Operators look through the front hood and swing it up 85° to reach inside. Design its skin; 150 are needed a year. Heights are from the floor, depths from the machine's front face.

The hood hangs between two pillars 850 mm apart. Their front is upright to height 1,410, then slopes back to the 1,480 roof at a depth of 118. The roof sheet starts at depth 269. Two hinges are centred 378 mm either side of the middle, each with two M5 screws 36 mm apart at depth 245, going through the skin's top.

A 5 mm polycarbonate window, 754 × 362 mm, is bonded inside, from height 1,020 to 1,382, and needs 15 mm of lap all round. Steel ribs 6 mm thick are welded inside, 415 mm either side of the middle; they take the gas springs, 300 N each. A grip rail closes the lower edge from height 1,007 down.

The skin follows the pillars: an upright front, a slope and a flat top. One blank of 2 mm DC01 steel with two bends gives that, and DC01 bends and welds easily. The ribs take the springs' force, but it reaches the hinges through the skin's top, across the 19 mm from each rib to the nearest hinge screw. The skin carries load there; elsewhere it only has to stay flat round the window.

It is 846 mm wide, which leaves 2 mm to each pillar, and its face is set 8 mm behind theirs. The top ends at depth 264, 5 mm short of the roof, and the front ends at 1,007.5, just above the grip rail.

The window opening is 724 × 332 mm, the pane less 15 mm all round. That leaves 61 mm of steel at each side, enough for the lap and for the ribs to be welded beside it. The skin weighs about 5.2 kg. Cut edges are brushed round before powder coating, because hands touch them and paint thins on a sharp edge.

The model, in build123d:

```python
"""Hood."""

import math
from typing import NamedTuple
from build123d import *

SIDES = (-1, 1)
UP = (0, 0, 1)
RIGHT = (1, 0, 0)
REAR = (0, 1, 0)
CUT = Mode.SUBTRACT
HEAVY_SHEET = 2
TOP = 1480
SHOULDER = 1410
CHAMFER = 118
HOOD_Y = 8
HOOD_HALF = 423
HOOD_EDGE = 1007
WINDOW_HALF = 362
WINDOW_Z = (1035, 1367)
HINGE_Y = 267
HINGE_Z = 1485
HINGE_X = 378
METRIC = {2: (0.4, 2.4, 3.8, 4.1, 1.5), 3: (0.5, 3.4, 5.5, 6.2, 2.5), 4: (0.7, 4.5, 7, 7.6, 3), 5: (0.8, 5.5, 8.5, 9.5, 4),
          6: (1, 6.6, 10, 11, 5), 8: (1.25, 9, 13, 14, 6), 12: (1.75, 13.5, 18, 20, 10)}
COARSE_HOLE = {4: 4.8}  # ISO 273, coarse


def across(half):
    return (-half, half)


def aimed(at, way):
    """A place whose z axis points along way."""
    return Plane(origin=at, z_dir=way).location


def face_at(axis, level):
    """The sketch plane square to an axis: (y, z) for X, (x, z) for Y, (x, y) for Z."""
    return {"X": Plane.YZ.offset(level), "Y": Plane.XZ.offset(-level), "Z": Plane.XY.offset(level)}[axis]


def pull(sketch, axis, span, mode=Mode.ADD, taper=0):
    way = Vector({"X": RIGHT, "Y": REAR, "Z": UP}[axis]) * math.copysign(1, span[1] - span[0])
    faces = [face if face.normal_at().dot(way) > 0 else -face for face in sketch.faces()]
    extrude(faces, abs(span[1] - span[0]), dir=way, taper=taper, mode=mode)


def oblong(u, v, r=0):
    return [(u[0], v[0], r), (u[1], v[0], r), (u[1], v[1], r), (u[0], v[1], r)]


def prism(axis, corners, span, mode=Mode.ADD, taper=0):
    """An outline of corners (u, v) or (u, v, radius), extruded along an axis."""
    with BuildSketch(face_at(axis, span[0])) as outline:
        Polygon(*[c[:2] for c in corners], align=None)
        for radius in sorted({c[2] for c in corners if len(c) > 2 and c[2]}):
            spots = [c[:2] for c in corners if c[2:] == (radius,)]
            fillet([v for v in outline.vertices() if any(math.dist((v.X, v.Y), s) < 1e-4 for s in spots)], radius)
    pull(outline.sketch, axis, span, mode, taper)


def fold(axis, path, t, span):
    """Bent sheet, inside radius one thickness. The path is one face; the metal lies to its left, or to its right if t is negative."""
    points = [Vector(p) for p in path]
    ways = [(b - a).normalized() for a, b in zip(points, points[1:])]
    near, far = [], []
    for p, a, b in zip(points, [ways[0], *ways], [*ways, ways[-1]]):
        q = p + Vector(-a.Y - b.Y, a.X + b.X) * (t / (1 + a.dot(b)))
        bend = a.cross(b).Z * t
        radii = (0, 0) if abs(bend) < 1e-6 else (2 * abs(t), abs(t)) if bend > 0 else (abs(t), 2 * abs(t))
        near.append((p.X, p.Y, radii[0]))
        far.append((q.X, q.Y, radii[1]))
    prism(axis, near + far[::-1], span)


class Screws(NamedTuple):
    """A pattern of like screws. Each spot lies on the tapped face, z toward the head; grip is what lies under the head."""
    standard: str
    d: int
    length: int
    grip: float
    spots: list

    @property
    def size(self):
        return f"{self.standard} M{self.d}x{self.length}"

    def on(self, *places):
        return self._replace(spots=[place * spot for place in places for spot in self.spots])

    def within(self, place):
        return self.on(place.inverse())

    def hole(self, d, top, depth):
        with Locations(*[spot * Pos(0, 0, top) for spot in self.spots]):
            Cylinder(d / 2, depth, align=(Align.CENTER, Align.CENTER, Align.MAX), mode=CUT)

    def clear(self, sink=0):
        """Clearance holes, counterbored by sink."""
        self.hole(METRIC[self.d][1], self.grip, self.grip)
        if sink:
            self.hole(1.8 * self.d if self.standard == "JCIS10" else METRIC[self.d][3], self.grip + sink, sink)

    def clear_coarse(self):
        """Wider clearance holes, for the pitch error of a long row."""
        self.hole(COARSE_HOLE[self.d], self.grip, self.grip)

    def tap(self, depth=None):
        """Tapped holes of a given depth; without one, blind, with room past the tip and the drill's run-on."""
        pitch = METRIC[self.d][0]
        if not depth:
            depth = math.ceil(self.length - self.grip + 1.5 * pitch)
            self.hole(self.d - pitch, 0, depth + 3 * pitch)
        self.hole(self.d, 0, depth)

    def threads(self, depth):
        return [thread(False, self.d, spot.position, (spot * Pos(0, 0, -depth)).position) for spot in self.spots]


def buttons(d, length, grip, head, points):
    return Screws("ISO7380", d, length, grip, [aimed(at, head) for at in points])


def thread(male, d, start, end, pitch=None):
    return {"male": male, "d": d, "pitch": pitch or METRIC[d][0], "from": list(start), "to": list(end)}


HINGES = [Pos(s * HINGE_X, HINGE_Y, HINGE_Z) for s in SIDES]
HINGE_HOOD_SCREWS = buttons(5, 12, 3 + HEAVY_SHEET, UP, [(s * 18, -22, TOP - HEAVY_SHEET - HINGE_Z) for s in SIDES])
HOOD_INSIDE = [(HOOD_Y + HEAVY_SHEET, HOOD_EDGE + 0.5), (HOOD_Y + HEAVY_SHEET, SHOULDER), (CHAMFER + 2, TOP - HEAVY_SHEET), (HINGE_Y - 3, TOP - HEAVY_SHEET)]

with BuildPart() as p:
    fold("X", HOOD_INSIDE, HEAVY_SHEET, across(HOOD_HALF))
    prism("Y", oblong(across(WINDOW_HALF), WINDOW_Z, 3), (0, 20), CUT)
    HINGE_HOOD_SCREWS.on(*HINGES).clear()

result = p.part
```
